- Long side member of a roller table's frame, 4,630 mm long and 1,336 mm wide outside. It meets the end members at right angles.
- Datum: the table's outer end; the top face stands 497 mm above the floor.
- Legs, 127 mm long, stand below at 64, 1,305, 2,392, 3,479 and 4,566 mm.
- Roller bearing blocks sit on top, centred 43 mm in from the frame's outer side, at 275, 2,280, 3,360 and 4,440 mm. Screws are 88 mm either way: M16 at 275, M12 elsewhere.
- The block at 275 also has 16 mm dowels 125 mm either way. A lifting arm drags it along the table with 56 kN, acting 65 mm above this part, and pulls it up with 19 kN.
- Any block may press down with 25 kN.
- A tapped steel bar, 32 x 16 mm, is to be fixed inside under the top.
- 120 a year.

I choose S235 box section, 82.6 x 133.4 x 6.35 mm. The worst downward load stands 211 mm from the first leg in a span of 1,241 mm: 25 kN there gives 4.4 kN m, or about 50 MPa. The arm bends it more. Its drag makes a couple of 56 kN x 132 mm = 7.4 kN m, of which the longer side of the span takes 6.1 kN m, and its upward pull adds 3.3 kN m there. 9.4 kN m is 108 MPa, and the 56 kN along the rail adds 22 MPa: 130 MPa in all, against a yield of 235 MPa.

The wall is too thin for the dowels alone. 28 kN on 16 x 6.35 mm would be 275 MPa, above yield. With the inner bar behind it, a dowel 20 mm deep sees 88 MPa. So each station also has two 20 mm holes, 50 mm either way, through which the bar is plug-welded and then dressed flat. The block screws pass through clearance holes into the bar's threads.

Both ends are mitred, so the corners close without caps. Dowel holes are reamed together with the block. At this length nothing is milled; the rail is only sawn and drilled.

CAD program (CadQuery, mm):

```python
"""Outer rail left.

The origin is the middle of the rail's length, width and height. +x points to the table's outer end, +y to the frame's inside, +z up.
"""

import cadquery as cq

P51 = 50.8
CLEAR = {4: 4.5, 6: 6.6, 8: 9, 10: 11, 12: 13.5, 16: 17.5, 20: 22}  # ISO 273 clearance holes
PRESS = 0.02
BOX_CORNER = 3  # inside corner radius of box section
DOWEL = (16, 40)  # ISO 8734
DOWEL_HOLE = DOWEL[0] - PRESS
TABLE_W, RAIL_W, RAIL_H, RAIL_WALL = 1336, 82.55, 133.35, 6.35
OUTER_L = 4630
OUTER_ROLLERS = (275, 2280, 3360, 4440)
PLUG_WELD = 20
PLUG_WELDS = 100
BLOCK_X = 600
BLOCK_BOLTS = 176
RAIL_X = (TABLE_W - RAIL_W) / 2
PIVOT_DOWELS = 250


def row(pitch, count):
    return [pitch * (k - (count - 1) / 2) for k in range(count)]


def drill(d, depth, places, z):
    """Cutters for holes from each place at height z, down."""
    return cq.Workplane("XY", origin=(0, 0, z)).pushPoints(places).circle(d / 2).extrude(-depth)


def box_section(w, h, wall, length):
    outer = cq.Workplane("XY").box(length, w, h).edges("|X").fillet(wall + BOX_CORNER)
    inner = cq.Workplane("XY").box(length, w - 2 * wall, h - 2 * wall).edges("|X").fillet(BOX_CORNER)
    return outer.cut(inner)


def block_holes(body, stations, depth, y, z):
    """For the bearing blocks at these places along x; 'stations' maps each to whether it is a lift's pivot."""
    for x, is_pivot in stations.items():
        screw = 16 if is_pivot else 12
        body = body.cut(drill(CLEAR[screw], depth, [(x + dx, y) for dx in row(BLOCK_BOLTS, 2)], z))
        body = body.cut(drill(PLUG_WELD, depth, [(x + dx, y) for dx in row(PLUG_WELDS, 2)], z))  # welded full to the nut bar, and dressed flat
        if is_pivot:
            body = body.cut(drill(DOWEL_HOLE, depth, [(x + dx, y) for dx in row(PIVOT_DOWELS, 2)], z))
    return body


def outer_stations(way):
    return {way * (at - OUTER_L / 2): at == OUTER_ROLLERS[0] for at in OUTER_ROLLERS}


length = OUTER_L
stations = outer_stations(-1)

plan = [(-length / 2 - 1, -RAIL_W / 2 - 1), (length / 2 + 1, -RAIL_W / 2 - 1), (length / 2 - RAIL_W - 1, RAIL_W / 2 + 1), (RAIL_W + 1 - length / 2, RAIL_W / 2 + 1)]
beam = box_section(RAIL_W, RAIL_H, RAIL_WALL, length).intersect(
    cq.Workplane("XY", origin=(0, 0, -RAIL_H)).polyline(plan).close().extrude(2 * RAIL_H)
)
beam = block_holes(beam, stations, 2 * RAIL_WALL, RAIL_X - BLOCK_X - P51 / 2, RAIL_H / 2)

result = beam
```
